A motor drives a vane pump in line at 1,450 rpm with 9.9 N m, and a flexible piece between the two shafts must carry that torque while taking up small errors in their alignment. Each shaft's hub is 78 mm across and has three 10 mm pins on a 58 mm circle, standing out 10 mm and set midway between the other hub's pins; the hub faces are 13 mm apart, and the 24 mm motor shaft reaches 10 mm into that gap. It runs in the cooling air of a room at 5 to 40 °C, and 400 are needed a year.

Six pins have to push on one another through something that gives. A plain rubber disc does that with no other parts, and moulding forms all its holes at once.

It is 12 mm thick in a 13 mm gap, so it is not squeezed endwise and the shafts can shift a little. The six holes are 9.8 mm for 10 mm pins, which removes play that would knock at each start. Each driving pin carries 9,900 / 29 / 3 = 114 N. When the disc lies against one hub, the other hub's pins reach only 9 mm into it; over 10 x 9 mm of rubber that is 1.3 N/mm².

The 34 mm bore clears the end of the motor shaft by 5 mm all round. With an outside diameter of 82 mm, 7.1 mm of rubber is left both inside and outside each hole, so neither edge is the weak one. Between neighbouring holes there is 19 mm, and this is the rubber that passes the load from pin to pin.

The part in CadQuery (millimetres):

```python
"""Coupling disc."""

import cadquery as cq

COUPLING_D = 78
DISC_T = 12
DISC_BORE = 34
PIN_D = 10
PIN_R = 29
PINS = (60, 180, 300)

result = (
    cq.Workplane("XY")
    .circle(COUPLING_D / 2 + 2)
    .circle(DISC_BORE / 2)
    .polarArray(PIN_R, 0, 360, 2 * len(PINS))
    .circle(PIN_D / 2 - 0.1)
    .extrude(DISC_T)
)
```
